Shaft for a 3000 rpm servo motor, 3,000 a year. Zero is the motor's mounting face; plus is rearwards.
- Output end: 24 k6, plain, from -50 to 0, with an M8 centre thread. At -25 it takes 1049 N radial; torque reaches 38 Nm. Fitting a pinion pushes it rearwards with 1000 N.
- Lip seal: runs on 30 mm, 3.5 to 10.5.
- Front bearing: bore 30, 15 to 31, fixed both ways to the shaft.
- Rotor: six hubs and two end rings, bore 40, shrunk on hot, 58 to 269.
- Rear bearing: bore 25, 296 to 311.
- Encoder: 1:10 taper, 9.25 mm at its large end, at 322, drawn in by an M5 screw.

The rotor has 0.6 mm of air round it, which bending must not use up.

C45 is turned from bar. It takes a hard seal track by induction, and its seats are ground between the centres in both ends.

The highest nominal stress is at the root of the 24 mm end: 1049 N × 25 mm gives 32 × 26,200/(π × 24³) = 19 MPa in bending, with 14 MPa of torsion. Stiffness matters more. With 40 mm through the rotor, the overhung load bows the middle by about 0.01 mm of the 0.6.

Diameters fall from the rotor towards the front: 40.05, 37, 30, 24. Every hot hub therefore slides on from that end until the first ring meets a 46 mm collar. The 0.05 mm of shrink carries the torque without a key.

The 37 mm neck is the front bearing's shoulder. Ahead of the bearing a groove, 28.6 mm across and 1.6 wide, holds a circlip against the fitting push. Seal and bearing share one ground 30 mm diameter. The encoder's taper is ground true to the bearing seats.

The part in CadQuery (millimetres):

```python
"""Shaft."""

from math import radians, tan
import cadquery as cq

SHRINK = 0.05  # on the diameter of the shaft's core seat
K_FIT = 0.01  # on a k6 or m6 diameter
LEAD_IN = 0.5
PITCH = {2: 0.4, 3: 0.5, 4: 0.7, 5: 0.8, 6: 1, 8: 1.25, 16: 1}
DRILL_POINT = 140
FRONT_BEARING, FRONT_BEARING_AT = (30, 38.7, 53.3, 62, 16, 11.1), 15
REAR_BEARING, REAR_BEARING_AT = (25, 34, 43.4, 52, 15, 7.9), 296
RETAINER_AT = FRONT_BEARING_AT + FRONT_BEARING[4]
CLIP_GROOVE_D = 28.6
CLIP_GROOVE_W = 1.6
STACK_L = 195
STACK_AT = 66
CORE_BORE = 40
RING_T = 8
END_D, END_L, CENTRE_M, CENTRE_TAP, CENTRE_SINK_D = 24, 50, 8, 19, 12.2
FRONT_NECK_D, COLLAR_D, COLLAR_L, REAR_NECK_D, TAIL_D, TAIL_END_AT = 37, 46, 6, 32, 22, 322
TAPER_D, TAPER_L, TAPER, DRAW_M, DRAW_TAP = 9.25, 10, 1 / 10, 5, 23  # the encoder's 1:10 taper
TAIL_SINK_D = 10.6  # 60 degree centre


def slope(angle):
    return tan(radians(angle))


def revolved(points):
    """A half section of (radius, z) points, revolved about z."""
    return cq.Workplane("XZ").polyline(points).close().revolve(360, (0, 0), (0, 1))


def drill_depth(m, thread):
    return thread + 3 * PITCH[m]


def point_of(d):
    return d / 2 / slope(DRILL_POINT / 2)


def tapped_hole(m, thread):
    core, depth = round(m - PITCH[m], 1), drill_depth(m, thread)
    return revolved([(0, 0), (m / 2, 0), (m / 2, -thread), (core / 2, -thread), (core / 2, -depth),
                     (0, -depth - point_of(core))])


def ring(outside, bore, length):
    return cq.Workplane("XY").circle(outside / 2).circle(bore / 2).extrude(length)


def shaft_outline():
    """(radius, z) from the drive end to the tail."""
    end, front, core, rear = (END_D + K_FIT) / 2, (FRONT_BEARING[0] + K_FIT) / 2, (CORE_BORE + SHRINK) / 2, (REAR_BEARING[0] + K_FIT) / 2
    core_from, collar_at, rear_end = STACK_AT - RING_T - 2, STACK_AT + STACK_L + RING_T, REAR_BEARING_AT + REAR_BEARING[4]
    return [(end - 1, -END_L), (end, -END_L + 1), (end, 0), (front - 0.6, 0), (front, 1.6), (front, RETAINER_AT),
            (FRONT_NECK_D / 2, RETAINER_AT), (FRONT_NECK_D / 2, core_from - 4), (core, core_from), (core, collar_at),
            (COLLAR_D / 2, collar_at), (COLLAR_D / 2, collar_at + COLLAR_L), (REAR_NECK_D / 2, collar_at + COLLAR_L),
            (REAR_NECK_D / 2, REAR_BEARING_AT), (rear, REAR_BEARING_AT), (rear, rear_end), (TAIL_D / 2, rear_end + 3),
            (TAIL_D / 2, TAIL_END_AT - LEAD_IN), (TAIL_D / 2 - LEAD_IN, TAIL_END_AT)]


deep = TAPER_L + 1
drive_end, tail_end = cq.Vector(0, 0, -END_L), cq.Vector(0, 0, TAIL_END_AT)
up, down = cq.Vector(0, 0, 1), cq.Vector(0, 0, -1)

result = (
    revolved([(0, -END_L), *shaft_outline(), (0, TAIL_END_AT)])
    .cut(ring(FRONT_NECK_D, CLIP_GROOVE_D, CLIP_GROOVE_W).translate((0, 0, FRONT_BEARING_AT - CLIP_GROOVE_W)))
    .cut(tapped_hole(CENTRE_M, CENTRE_TAP).rotate((0, 0, 0), (1, 0, 0), 180).translate(drive_end))
    .cut(cq.Solid.makeCone(CENTRE_SINK_D / 2, 0, CENTRE_SINK_D / 2 / slope(30), drive_end, up))
    .cut(tapped_hole(DRAW_M, DRAW_TAP).translate(tail_end))
    .cut(cq.Solid.makeCone(TAPER_D / 2, (TAPER_D - deep * TAPER) / 2, deep, tail_end, down))
    .cut(cq.Solid.makeCone(TAIL_SINK_D / 2, 0, TAIL_SINK_D / 2 / slope(30), tail_end, down))
)
```
